A drone's body is two thin plates with 55 mm between their inner faces, and this part ties them together and carries one rubber payload mount. Measure radius from the body's centre and height from the lower plate's inner face. The lower plate has 4.5 mm holes at radii 97, 153 and 209 mm; the upper plate and its hatch have them at 97, 111 and 209. The mount's bolt comes up at radius 76, where its post ends at height 30, and pushes up with about 300 N in a hard landing. Below height 30 the mount reaches out to radius 89. A wall stands at about radius 215, and cables up to 4 mm thick must cross the part's plane. The shop needs 120 a year.

The job is to carry 300 N from radius 76 out to the wall, so I use the full 55 mm of depth. A flat truss, laser-cut from 6 mm 6061, does this. Six millimetres leaves 1 mm on each side of the M4 threads tapped into its edges.

A finger reaches in over the mount, its underside at height 30, and takes the bolt. Three windows leave sloping webs and 2.5 mm chords, and let the cables through. Over 133 mm the load makes 40 N m, or 760 N in a chord: 760 / 15 mm² = 51 MPa, before the plates help. The metal stays solid round every thread, with 8 mm columns at both ends. Tumbling takes the sharp edges off the windows for the cables' sake.

The part in build123d (millimetres):

```python
"""Body truss. Ties both plates into one beam from the wall to the rubber mount, which its finger overhangs.
x is the radius; y is the height from the lower plate's underside, 1.5 more than from its inner face"""

from build123d import *

PITCH = {2.5: 0.45, 3: 0.5, 4: 0.7, 5: 0.8, 6: 1}  # ISO 261 coarse threads
THREAD_L = 10  # of the blind M4 threads
BODY_H = 58
PLATE_T = 1.5
HATCH_SCREW_R = 97
TRUSS_T = 6
TRUSS_IN = 93
TRUSS_OUT = 213
TRUSS_LOWER_SCREWS = (97, 153, 209)
TRUSS_UPPER_SCREWS = (111, 209)
BOBBIN_R = 76
BOBBIN_H = 12
ISOLATOR_T = 4
ISOLATOR_Z = PLATE_T + BOBBIN_H
FINGER_Z = ISOLATOR_Z + ISOLATOR_T + BOBBIN_H + 2


def rod(a, b, d, mode=Mode.ADD):
    """A cylinder from a to b, in the part being built."""
    a, b = Vector(a), Vector(b)
    with Locations(Plane((a + b) / 2, z_dir=b - a)):
        Cylinder(d / 2, (b - a).length, mode=mode)


def bore(a, b, d):
    rod(a, b, d, Mode.SUBTRACT)


def tapped(at, way, size, depth):
    """A blind thread, with its core hole two pitches deeper."""
    at, way = Vector(at), Vector(way)
    bore(at, at + way * depth, size)
    bore(at, at + way * (depth + 2 * PITCH[size]), size - PITCH[size])


def outline(points, radius=0):
    """A polygon that faces up, with rounded corners."""
    area = sum(a[0] * b[1] - a[1] * b[0] for a, b in zip(points, [*points[1:], points[0]]))
    with BuildSketch() as sketch:
        Polygon(*(points if area > 0 else points[::-1]), align=None)
        if radius:
            fillet(sketch.vertices(), radius)
    return sketch.sketch


TRUSS_THREADS = [(BOBBIN_R, FINGER_Z, 1), *[(x, PLATE_T, 1) for x in TRUSS_LOWER_SCREWS], *[(x, BODY_H - PLATE_T, -1) for x in (HATCH_SCREW_R, *TRUSS_UPPER_SCREWS)]]

low, high = PLATE_T, BODY_H - PLATE_T
windows = [[(101, 4), (149, 4), (149, 9), (116, 42), (101, 42)], [(115, 54), (115, 49), (149, 15), (158, 15), (205, 49), (205, 54)],
           [(157, 4), (205, 4), (205, 44), (157, 9)]]
with BuildPart() as part:
    with BuildSketch():
        add(outline([(TRUSS_IN, low), (TRUSS_OUT, low), (TRUSS_OUT, high), (TRUSS_IN, high), (BOBBIN_R - 5, 44), (BOBBIN_R - 5, FINGER_Z), (TRUSS_IN, FINGER_Z)], 1))
        for window in windows:
            add(outline(window, 2), mode=Mode.SUBTRACT)
    extrude(amount=TRUSS_T)
    for x, z, up in TRUSS_THREADS:
        tapped((x, z, TRUSS_T / 2), (0, up, 0), 4, THREAD_L)

result = part.part
```
